An open-frame mains supply stands upright beside an earthed metal wall inside a bench instrument. A barrier must keep its live solder side from the wall, and a spill from above must not run onto the supply or the mains switch behind it.

Distances are out from the wall, and along or up from the board's centre, in mm:

- Board: 127 long, 76.2 high, solder face 6.5 out; solder tails reach back to 4.0 out; components reach 28.5 out.
- Screw heads on the wall: 2.4 high.
- Board spacers: 5.4 diameter, 115.6 x 64.8 apart. They are already in the wall when the barrier is fitted.
- Mains switch: centre 27 up and 18.5 out, body 19 wide, on a rear panel whose inner face is 118 behind the board's centre.
- Earth stud on the wall: 97.5 behind and 5 below the board's centre, reaching 10.5 out.
- Grommet in the wall, where the mains wires come through: 16 across, 76.5 behind and 33 below the board's centre.

The barrier must be flame retardant and need no fasteners. 1,500 a year.

Between the screw heads at 2.4 mm and the solder tails at 4.0 mm only 1.6 mm is free, so the barrier has to be a thin sheet. Flame-retardant polycarbonate, 0.5 mm thick, lies just outside the heads and leaves 1 mm to the tails. It is die cut flat and folded hot along one line.

The upright panel is 131 x 82 mm and overlaps the board by 2 mm at each end and 2.9 mm above and below. Its four holes are 5.35 mm, slightly under the 5.4 mm spacers, so it grips them when pushed on. Die cutting varies by about 0.1 mm, so some sheets will be loose instead; these hang on the spacers until the board traps them, with 1 mm of play up to the solder tails.

The top folds outward into a roof 32 mm wide, which covers the components and falls 8° away from the wall so that liquid runs off the outer edge. The roof runs back to 117 mm from the centre, over the switch and 1 mm short of the rear panel. There the upright panel is cut down to an 8 mm strip, which stiffens the roof and leaves room for the earth stud and the mains wires.

CAD program (OpenSCAD, mm):

```openscad
// Supply shield, drawn with its upright panel lying flat.
// From the board's centre x runs to the rear and y up; z runs out from the
// panel's wall side, which stands 2.5 mm off the wall.

$fn = 96;

STOUT = 5.4;
SUPPLY_PITCH = [115.6, 64.8];
SHIELD = [131, 82];
SHIELD_T = 0.5;
SHIELD_HOLE = STOUT - 0.05;
SHIELD_NOTCH = 8;
// its roof over the supply and the mains switch
EAVES = 32;
EAVES_FALL = 8;
EAVES_REAR = 117;
eps = 0.01;

x = SHIELD[0] / 2;
y = SHIELD[1] / 2;
edge = [y - EAVES * sin(EAVES_FALL), EAVES * cos(EAVES_FALL)];

// Points of an arc about c, from angle a0 to a1.
function arc(c, r, a0, a1, n = 32) =
    [for (i = [0:n]) let (a = a0 + (a1 - a0) * i / n) c + r * [cos(a), sin(a)]];

// Side view of the sheet: the upright panel, the bend and the leaning roof.
module side(t, r) {
    bend = 90 + EAVES_FALL;
    c = [y - (r + t) * tan(bend / 2), r + t];
    polygon(concat(
        [[-y, 0]],
        arc(c, r + t, -90, EAVES_FALL),
        [edge, edge - t * [cos(EAVES_FALL), sin(EAVES_FALL)]],
        arc(c, r, EAVES_FALL, -90),
        [[-y, t]]
    ));
}

module shield() {
    difference() {
        translate([-x, 0, 0])
            rotate([90, 0, 90])
                linear_extrude(x + EAVES_REAR)
                    side(SHIELD_T, 2 * SHIELD_T);

        // Only the roof and a strip of the upright panel run on to the rear.
        translate([x, -y - eps, -eps])
            cube([EAVES_REAR, 2 * y - SHIELD_NOTCH + eps, SHIELD_T + 2 * eps]);

        for (i = [-1, 1], j = [-1, 1])
            translate([i * SUPPLY_PITCH[0] / 2, j * SUPPLY_PITCH[1] / 2, -eps])
                cylinder(d = SHIELD_HOLE, h = SHIELD_T + 2 * eps);
    }
}

shield();
```
